Three joints in an outdoor fuse switch turn on the same part, and a fourth place uses it as a stop; with 20,000 switches that makes 80,000 a year.

Each place has bronze or steel pieces with holes of 8 mm or slightly more in line. The stack is 38 mm thick in three places and 38.2 mm in one of the joints, measured over its outer faces. The part must go in from one side, stay in through years of vibration and come out again for repair. It may turn in the holes.

The highest load is about 500 N across the axis, shared by two shear planes. Movement is occasional and slow, apart from a quick snap when the fuse operates. It carries no current. Rain and frost reach every joint, and nobody will oil them.

At 80,000 a year a headed pin is cheaper than one turned from bar, so the head is formed cold and only the groove is cut on a lathe. Stainless steel 304 needs no coating that would rub off in the holes.

The shank is 7.9 mm, which turns freely in an 8 mm hole. In double shear 500 N gives 500 / (2 × 49) = 5 MPa, so the diameter is set by stiffness and wear more than by strength.

A head 12 mm across and 3 mm high stops one side. On the other a 6 mm groove, 0.75 mm wide, takes a standard DIN 6799 clip, which can be removed for repair. The groove starts 39 mm below the head, leaving 0.8 to 1 mm of end play on the two stack sizes. It lies outside the stack, so the thinner section carries no shear. 2.5 mm of shank with a rounded edge remains beyond it to back up the clip.

The model, in build123d:

```python
"""Pivot pin."""

from functools import cache
from build123d import *

BOSS_W = 38
PIN_D = 7.9
PIN_HEAD = (12, 3)
GROOVE_D, GROOVE_W, PIN_END = 6, 0.75, 2.5  # for a DIN 6799 clip
PIVOT_GRIP = BOSS_W + 1


def profile(*corners, plane=Plane.XZ):
    """A face through corners (x, z), or (x, z, radius)."""
    with BuildSketch() as sketch:
        Polygon(*[c[:2] for c in corners], align=None)
        for x, z, radius in (c for c in corners if len(c) == 3):
            fillet(sketch.vertices().sort_by_distance((x, z, 0))[0], radius)
    return plane * sketch.sketch


@cache
def make_pivot_pin():
    r, end = PIN_D / 2, -PIVOT_GRIP - GROOVE_W
    with BuildPart() as pin:
        revolve(profile((0, PIN_HEAD[1]), (PIN_HEAD[0] / 2, PIN_HEAD[1], 1), (PIN_HEAD[0] / 2, 0), (r, 0), (r, -PIVOT_GRIP), (GROOVE_D / 2, -PIVOT_GRIP),
                        (GROOVE_D / 2, end), (r, end), (r, end - PIN_END, 0.5), (0, end - PIN_END)), Axis.Z)
    return pin.part


result = make_pivot_pin()
```
